One end of a vacuum module holds pilot valves and a small circuit board. This cover closes that end and carries the electrical plug. Measure from the centre of the base tray's upper face, z up.

- Housing: ends at x = −73, 80.5 mm wide at the foot, 41.3 mm high, sides leaning in by 2°, upper edges R4.5, skin 2.8 mm. The joint should be flush and keep dust out.
- Inside: parts reach x = −106.7; two round bosses, 7.2 mm across, hang from the housing's roof at (−68, ±31.5) down to z = 35.5.
- The cover may reach x = −115.
- Fixing points: M3 threads in the tray at (−100, ±31), reached from above.
- Plug: M12, upright at (−87, 29), fitted from inside; flange 15.5 × 2 mm with its top at z = 37.9, nut at 41.6.
- Two lamps at y = 8, z = 16 and 23.5 must be visible, and pilot air must escape.
- 500 a year.

The flush joint, the plug seat and the screw posts all come out of one moulding. PC-ABS is tough enough for a cover that gets knocked, and 2.2 mm walls are enough as it carries no payload.

A tongue, 4 mm long and 1.4 mm thick, slides under the housing's skin with 0.3 mm of play. It locates the open edge, so two screws at the far end are enough. It is cut away at the two roof bosses. The screws sit deep in 8.6 mm posts on a 2.5 mm floor, where a short M3 reaches the tray; a rib ties each post to the end wall.

At the plug the roof is thickened to 3.7 mm between flange and nut, with a flat 16.4 mm land, because the roof itself slopes. A 16 mm pocket below clears the flange. Two 1.6 mm holes in the end wall show the lamps and also vent the pilots.

CAD program (FreeCAD, mm):

```python
"""Plug cover."""

import math
import FreeCAD as App
import Part
from FreeCAD import Vector

TRAY_L = 203
MODULE_W, BODY_H, COVER_H, EDGE_R = 80.5, 41.3, 41.2, 4.5
LEAN = math.tan(math.radians(2))
DRAFT = 0.5
TAPER = math.tan(math.radians(DRAFT))
BODY_X0 = -73
BODY_WALL, COVER_WALL = 2.8, 2.2
BLOCK_SCREWS = [(-68, s * 31.5) for s in (-1, 1)]
PLUG_COVER_L, PLUG_COVER_R, PLUG_COVER_FALL, PLUG_COVER_TONGUE = 38, 7, 1.3, 4
TONGUE_PLAY, TONGUE_T, TONGUE_FOOT = 0.3, 1.4, 1.8
POST_X, POST_Y, POST_BORE = 100, 31, 5.7
POST_D, POST_FLOOR, POST_TIES = 8.6, 2.5, (1.4, 5)  # a rib ties each post to the end wall
M12_AT, M12_SEAT, M12_UNDER, M12_LAND_D = (-87, 29), 41.6, 37.9, 16.4
M12_ROOM_D = 16
LED_Y, LED_HEIGHTS, LED_WINDOW_D = 8, (16, 23.5), 1.6
BLOCK_STEP = 35.5


def polygon(points):
    """A flat face with the given corners."""
    return Part.Face(Part.makePolygon(points + points[:1]))


def arch(x, inset=0.0, foot=0.0, height=BODY_H):
    """The housing's cross-section at x, inset from its skin."""
    half, top = MODULE_W / 2 - inset, height - inset
    r = max(EDGE_R - inset, 1)
    lean = math.radians(2)
    t = r * math.tan((math.pi / 2 - lean) / 2)  # from the sharp corner to where the rounding starts
    corner = half - top * LEAN
    middle = (math.pi / 2 + lean) / 2
    side = (corner + t * math.sin(lean), top - t * math.cos(lean))
    bend = (corner - t + r * math.cos(middle), top - r + r * math.sin(middle))
    roof = (corner - t, top)
    right = [Vector(x, y, z) for y, z in ((half - foot * LEAN, foot), side, bend, roof)]
    left = [Vector(x, -p.y, p.z) for p in right]
    return Part.Wire([
        Part.makeLine(left[0], right[0]),
        Part.makeLine(right[0], right[1]),
        Part.Arc(right[1], right[2], right[3]).toShape(),
        Part.makeLine(right[3], left[3]),
        Part.Arc(left[3], left[2], left[1]).toShape(),
        Part.makeLine(left[1], left[0]),
    ])


def hood(seam, length, end_r, fall, inset, foot=0.0):
    """A cover's form from the seam to its end wall, inset from its skin; length is signed."""
    way, half, top = math.copysign(1, length), MODULE_W / 2 - inset, COVER_H - inset
    end = seam + length - way * inset
    corner = (end - way * (top - fall) * LEAN, top - fall)
    side = [(seam, foot), (end - way * foot * LEAN, foot), corner, (seam, top)]
    form = polygon([Vector(x, -MODULE_W, z) for x, z in side]).extrude(Vector(0, 2 * MODULE_W, 0))
    bend = [e for e in form.Edges if e.CenterOfMass.distanceToPoint(Vector(corner[0], 0, corner[1])) < 0.01]
    form = form.makeFillet(end_r - inset, bend)
    front = [(-half - 5 * LEAN, -5), (half + 5 * LEAN, -5), (half - 50 * LEAN, 50), (-half + 50 * LEAN, 50)]
    form = form.common(polygon([Vector(-TRAY_L, y, z) for y, z in front]).extrude(Vector(2 * TRAY_L, 0, 0)))
    flanks = [
        e for e in form.Edges
        if abs(e.CenterOfMass.y) > half / 2 and e.CenterOfMass.z > 1 and abs(e.CenterOfMass.x - seam) > 1
    ]
    return form.makeFillet(EDGE_R - inset, flanks)


def cover(seam, length, end_r, fall, tongue, tie):
    """A cover's shell with the tongue that slides under the body's skin, and its two screw posts."""
    way, outer, inner = math.copysign(1, length), BODY_WALL + TONGUE_PLAY, BODY_WALL + TONGUE_PLAY + TONGUE_T
    section = lambda u, inset, foot=0.0: arch(seam + way * u, inset, foot, COVER_H)
    x, grow = way * POST_X, COVER_H * TAPER

    posts = []
    for y in (-POST_Y, POST_Y):
        posts.append(Part.makeCone(POST_D / 2, POST_D / 2 + grow, COVER_H, Vector(x, y, 0)))
        rib = polygon([
            Vector(x, y - tie / 2, 0),
            Vector(x, y + tie / 2, 0),
            Vector(x, y + tie / 2 + grow, COVER_H),
            Vector(x, y - tie / 2 - grow, COVER_H),
        ])
        posts.append(rib.extrude(Vector(way * 12, 0, 0)))
    posts = posts[0].multiFuse(posts[1:]).common(hood(seam, length, end_r, fall, 1))

    shell = hood(seam, length, end_r, fall, 0).cut(hood(seam, length, end_r, fall, COVER_WALL, -1))
    shell = shell.fuse(posts).removeSplitter()

    ring = Part.makeLoft([section(-tongue, outer + 0.15, TONGUE_FOOT), section(0, outer, TONGUE_FOOT)], True, True)
    ring = ring.fuse(Part.makeLoft([section(0, 1), section(4, 1)], True, True))
    ring = ring.cut(Part.makeLoft(
        [section(-tongue, inner - 0.1, -1), section(0.8, inner, -1), section(4, COVER_WALL - 0.3, -1)], True, True))
    shell = shell.fuse(ring).removeSplitter()

    for y in (-POST_Y, POST_Y):
        shell = shell.cut(Part.makeCone(POST_BORE / 2, POST_BORE / 2 + grow, COVER_H, Vector(x, y, POST_FLOOR)))
        shell = shell.cut(Part.makeCylinder(3.4 / 2, POST_FLOOR, Vector(x, y, 0)))
    return shell


def lamp_windows():
    """They also let the pilots' air out."""
    return [
        Part.makeCylinder(LED_WINDOW_D / 2, 4, Vector(BODY_X0 - PLUG_COVER_L, LED_Y, z), Vector(1, 0, 0))
        for z in LED_HEIGHTS
    ]


part = cover(BODY_X0, -PLUG_COVER_L, PLUG_COVER_R, PLUG_COVER_FALL, PLUG_COVER_TONGUE, POST_TIES[0])

m12 = Vector(*M12_AT, M12_UNDER)
part = part.fuse(Part.makeCone(M12_LAND_D / 2 + 0.1, M12_LAND_D / 2, M12_SEAT - M12_UNDER, m12)).removeSplitter()
part = part.cut(Part.makeCylinder(6.1, 5, m12))
part = part.cut(Part.makeCone(
    M12_ROOM_D / 2 + 0.2, M12_ROOM_D / 2, M12_UNDER / 2, Vector(*M12_AT, M12_UNDER / 2)))  # room for the plug's flange

for _, y in BLOCK_SCREWS:
    part = part.cut(Part.makeBox(
        2 * PLUG_COVER_TONGUE, 12, 8, Vector(BODY_X0, y - 6, BLOCK_STEP - 1)))  # clears the two bosses under the housing's roof

for window in lamp_windows():
    part = part.cut(window)

result = part.removeSplitter()
Part.show(result)
```
